- Closes the gap between a cabinet roof and a painted steel sleeve that slides up and down through it, 600 mm at up to 250 mm/s, many times a shift.
- Roof: 1.5 mm sheet with an opening 398 × 208 mm. The underside is free for at least 25 mm all round.
- Sleeve: 382 × 200 mm, corner radius 3. Its middle lies 4 mm behind the opening's middle along the long side, so the gap is 4 mm at the rear and the sides and 12 mm at the front.
- Keep fingers, dust and drips out; no scratching, no squeal, no grease.
- The sleeve's position may wander by a few tenths.
- Replaceable from inside the cabinet. 120 a year.

What touches the sleeve has to rub dry on paint for years and follow a little wander. Felt does that; a rubber lip would drag and mark the paint without grease. It isn't watertight, but drips and dust are all that is asked.

The frame is 5 mm thick, stiff enough to bridge the 12 mm gap at the front without sagging. Its hole is 381 × 199, so it presses 0.5 mm on every side, and the hole's corners are rounded to 2.5 to keep that pressure round the sleeve's 3 mm bends. The hole sits 4 mm off the frame's middle, as the sleeve does in the roof.

Outside it measures 422 × 232. That laps the opening by 12 mm all round, which is the strip for the glue under the roof; a worn one is cut and peeled off from inside, and the new one is slit once to go round the sleeve. One flat shape at this number is cut by laser, with no die to pay for.

CAD program (build123d, mm):

```python
"""Roof wiper."""

from functools import cache
from build123d import *

SHEET, BEND_R = 1.5, 1.5
ROOF_OPENING = (-286, 112, 208)  # from x, to x, width
WIPER_T, WIPER_LAP, WIPER_PRESS = 5, 12, 0.5  # felt under the opening
ARM_PLATE = 200
BOX = (182, 200, 60)
SHROUD, SHROUD_X = (ARM_PLATE + BOX[0], ARM_PLATE), -BOX[0] / 2  # the sleeve's length and width, and the x of its middle
CUT = Mode.SUBTRACT


@cache
def make_roof_wiper():
    """Closes the gap between the roof's opening and the sleeve. x = 0 lies 87 in front of the opening's middle, -x is the rear, and z = 0 is the roof's underside."""
    start, end, width = ROOF_OPENING
    with BuildPart() as wiper:
        with BuildSketch():
            with Locations(((start + end) / 2, 0)):
                RectangleRounded(end - start + 2 * WIPER_LAP, width + 2 * WIPER_LAP, 5)
            with Locations((SHROUD_X, 0)):
                RectangleRounded(SHROUD[0] - 2 * WIPER_PRESS, SHROUD[1] - 2 * WIPER_PRESS, BEND_R + SHEET - WIPER_PRESS, mode=CUT)
        extrude(amount=-WIPER_T)
    return wiper.part


result = make_roof_wiper()
```
